- One leaf of the flat torque spring between a robot joint's output gear and its hub. Two sensors read the twist as torque.
- Gear side: a ground hexagon, 21.2 mm across flats, on the axis, with its corners turned down to 23.6 mm and one flat facing 0° at rest. No play allowed.
- Hub side, on a 22 mm radius: 4 mm dowels at 178.5° and 226.5°, M3 screws at 194.5° and 210.5°, and the same four opposite.
- Six leaves share a large joint, in 9.4 mm of height; two serve a small one. Free diameter 56 mm.
- Peak torque of the large joint is 38 N m, 6.3 N m a leaf. Twist there should be about 5°; hard stops act at 5.3°. The joint's rated torque is 16 N m.
- Greased, indoors, loaded both ways for years.
- 1,800 leaves a year.

6.3 N m at about 5° asks for some 71 N m a radian from each leaf. Two spiral arms, each sweeping about 230°, give that length inside a 53 mm circle. Being opposite each other, they put no side load on the gear.

The leaf is laser-cut from 1.5 mm strip that is already hardened and tempered, with 1,200 MPa yield, so no heat treatment follows to warp it. Six make 9 mm. Hexagon and dowel holes are finished after the laser, because play there would read as torque.

The arms are narrowest in the middle, under 2 mm, and widen toward both ends, where they bend most. I estimate 830 MPa at peak, and up to 1,030 at the stop if the gear's hexagon yields; both need testing. At the rated 16 N m it is 350. Loaded both ways for years, such strip endures about 700 MPa at best, and far less with raw laser-cut edges. So 830 is for rare peaks only, and the arms' edges must be polished free of the laser's melted skin, then tested for fatigue.

The hexagon is 0.02 mm under size for a press fit, with 1.6 mm corner radii. The dowel holes are 0.02 mm over size, so that the leaves slide on; if the screws let the pads slip, that play reads as up to 0.4 N m at the large joint. Each arm ends in a 7.5 mm wide pad for two dowels and two screws.

The part in build123d (millimetres):

```python
"""Spring."""

from functools import cache
from math import cos, radians, sin
from build123d import *

def polar(radius, angle, centre=(0, 0)):
    return (centre[0] + radius * cos(radians(angle)), centre[1] + radius * sin(radians(angle)))


SPRING_D = 53
SPRING_T = 1.5
SPRING_RING_R = 13.3
SPRING_PAD_R = 19
SPRING_INSIDE = [(15.2, -63), (16.2, -52), (15.9, -37), (15, -17), (14.7, 6), (14.9, 30), (16.7, 53), (20.9, 77), (22.9, 101), (22.6, 125), (20.9, 148), (19.9, 165)]  # radius and angle along an arm's edges
SPRING_OUTSIDE = [(13, -122), (17.2, -98), (21.7, -75), (21.7, -60), (20.3, -40), (18.1, -17), (17, 6), (16.6, 30), (18.4, 53), (22.6, 77), (25, 101), (26.1, 125), (25.8, 148), (25.8, 165)]
SPRING_BOLT_R, SPRING_PAD = 22, (178.5, 194.5, 210.5, 226.5)  # dowel, screw, screw, dowel
SPRING_DOWELS, SPRING_BOLTS = [[polar(SPRING_BOLT_R, a + half) for half in (0, 180) for a in angles] for angles in (SPRING_PAD[::3], SPRING_PAD[1:3])]
SPRING_BOLT_FREE = 3.2
SPRING_DOWEL_D = 4
SPRING_DOWEL_PLAY = 0.02
HEX_FLATS = 21.2
HEX_CORNER = 1.6
HEX_PRESS = 0.02


@cache
def make_spring():
    """One leaf of the torque spring, a double spiral of hardened and tempered strip (yield 1200 MPa), whose arms are wide where they bend most.
    It gives 71 N m a radian."""
    first, last, outer = SPRING_PAD[0], SPRING_PAD[-1], SPRING_D / 2
    foot = polar(SPRING_RING_R, SPRING_INSIDE[0][1] + 3)
    with BuildSketch() as arm:
        with BuildLine():
            inside = Spline(*[polar(*p) for p in SPRING_INSIDE], polar(SPRING_PAD_R, first))
            CenterArc((0, 0), SPRING_PAD_R, first, last - first)
            TangentArc(polar(SPRING_PAD_R, last), polar(outer, last), tangent=polar(1, last + 90))
            CenterArc((0, 0), outer, first, last - first)
            Spline(*[polar(*p) for p in SPRING_OUTSIDE], polar(outer, first))
            Polyline(polar(*SPRING_OUTSIDE[0]), (0, 0), foot)
            TangentArc(inside @ 0, foot, tangent=-(inside % 0))
        make_face()
    with BuildSketch() as hexagon:
        RegularPolygon((HEX_FLATS - HEX_PRESS) / 2, 6, major_radius=False, rotation=30)
        fillet(hexagon.vertices(), HEX_CORNER)
    with BuildPart() as spring:
        with BuildSketch():
            Circle(SPRING_RING_R)
            with PolarLocations(0, 2):
                add(arm.sketch)
            add(hexagon.sketch, mode=Mode.SUBTRACT)
            for d, spots in ((SPRING_BOLT_FREE, SPRING_BOLTS), (SPRING_DOWEL_D + SPRING_DOWEL_PLAY, SPRING_DOWELS)):
                with Locations(*spots):
                    Circle(d / 2, mode=Mode.SUBTRACT)
        extrude(amount=SPRING_T, dir=(0, 0, 1))
    return spring.part


result = make_spring()
```
